- Drives a small carriage along a rolled stainless screw, M5 x 0.8, right-handed.
- It lies loose in a pocket centred on the screw: 12.06 mm long and 9.8 wide, with 5 mm of height above the axis and at least that below. Below the axis its upright corners have a radius of 1.1 mm. The pocket must stop it turning but leave it 0.4 mm to each side, so that it follows the screw.
- Lengthwise slack here counts straight into backlash; 0.06 mm is allowed.
- Thrust passes through the lower half of its end faces, outside a 6 mm clearance channel round the screw.
- Working thrust 31 N at 300 rpm, for whole shifts; 180 N if the motor stalls.
- Runs dry, in room air.
- Ten thousand a year.

Dry running on stainless steel points to a bearing grade of acetal. The flanks of about 14 working turns give 14 x π x 4.48 x 0.43 = 85 mm². At 31 N that is 0.36 MPa, and at 0.07 m/s the product is 0.026 MPa·m/s, modest for dry acetal. Wear over whole shifts still has to be tested.

The body is a 9 mm square, which leaves 0.4 mm to each of the pocket's sides. The end chamfers are 1.1 mm so that the nut can use all of it, as the pocket's end walls are flat only to 4.9 - 1.1 = 3.8 mm to each side of the axis. Inside 0.7 mm chamfers the end faces would reach 3.74 mm: under thrust the nut would move 0.06 mm aside before it rode up a corner, and at 0.32 mm it would jam between two. Inside 1.1 mm chamfers the faces reach 3.34 + 0.4 = 3.74 mm at full float, and clear the corners. That leaves about 8 mm² to take the thrust, or 22 MPa at 180 N, which acetal stands. It turns about 7° each way before the pocket's sides stop it, which costs 0.03 mm of travel.

The backlash limit needs a truer length than moulding gives. So the blank is moulded with 0.3 mm of stock on one end and a cored hole. It is faced to 12 mm, drilled out from 3.9 to 4.2 mm and tapped in one set-up, which keeps that end square to the thread. Chamfers of 1 mm along the edges and 1.1 mm round the ends let it drop into the pocket.

CAD program (CadQuery, mm):

```python
"""Lead nut, drawn on end: the screw runs along z, and the origin is in the nut's middle. Faced to length and tapped M5; it finds its own place across the pocket, so that side loads go to the rail that guides the carriage."""

import cadquery as cq

DRAFT = 0.6  # degrees, on all mouldings
STOCK = 0.3  # on moulded and cast faces that are machined
LEAD_IN = 0.3
NUT_S, NUT_L, NUT_CHAMFER, NUT_END_CHAMFER = 9, 12, 1, 1.1  # the end faces clear the pocket's corners, of radius 1.1, at full side float
SCREW_D = 5
LEAD = 0.8


def nut_moulding():
    """The lead nut's blank, with a cored hole and stock on its upper end."""
    section = cq.Sketch().rect(NUT_S, NUT_S).vertices().chamfer(NUT_CHAMFER)
    upper = cq.Workplane("XY").placeSketch(section).extrude(NUT_L / 2 + STOCK, taper=DRAFT)
    lower = cq.Workplane("XY").placeSketch(section).extrude(NUT_L / 2, taper=DRAFT).mirror("XY")
    cored, mouth = (SCREW_D - LEAD - STOCK) / 2, (SCREW_D + LEAD_IN) / 2
    return (
        upper.union(lower)
        .faces("<Z").edges().chamfer(NUT_END_CHAMFER)
        .faces(">Z").edges().chamfer(NUT_END_CHAMFER + STOCK)
        .faces(">Z").workplane(origin=(0, 0, 0))
        .cskHole(2 * cored, 2 * (mouth + STOCK), 90)
        .faces("<Z").workplane(origin=(0, 0, 0))
        .cskHole(2 * cored, 2 * mouth, 90)
    )


facing = cq.Workplane("XY", origin=(0, 0, NUT_L / 2)).box(
    2 * NUT_S, 2 * NUT_S, 2 * STOCK, centered=(True, True, False)
)

result = (
    nut_moulding()
    .cut(facing)
    .faces(">Z").workplane(origin=(0, 0, 0))
    .hole(SCREW_D)
)
```
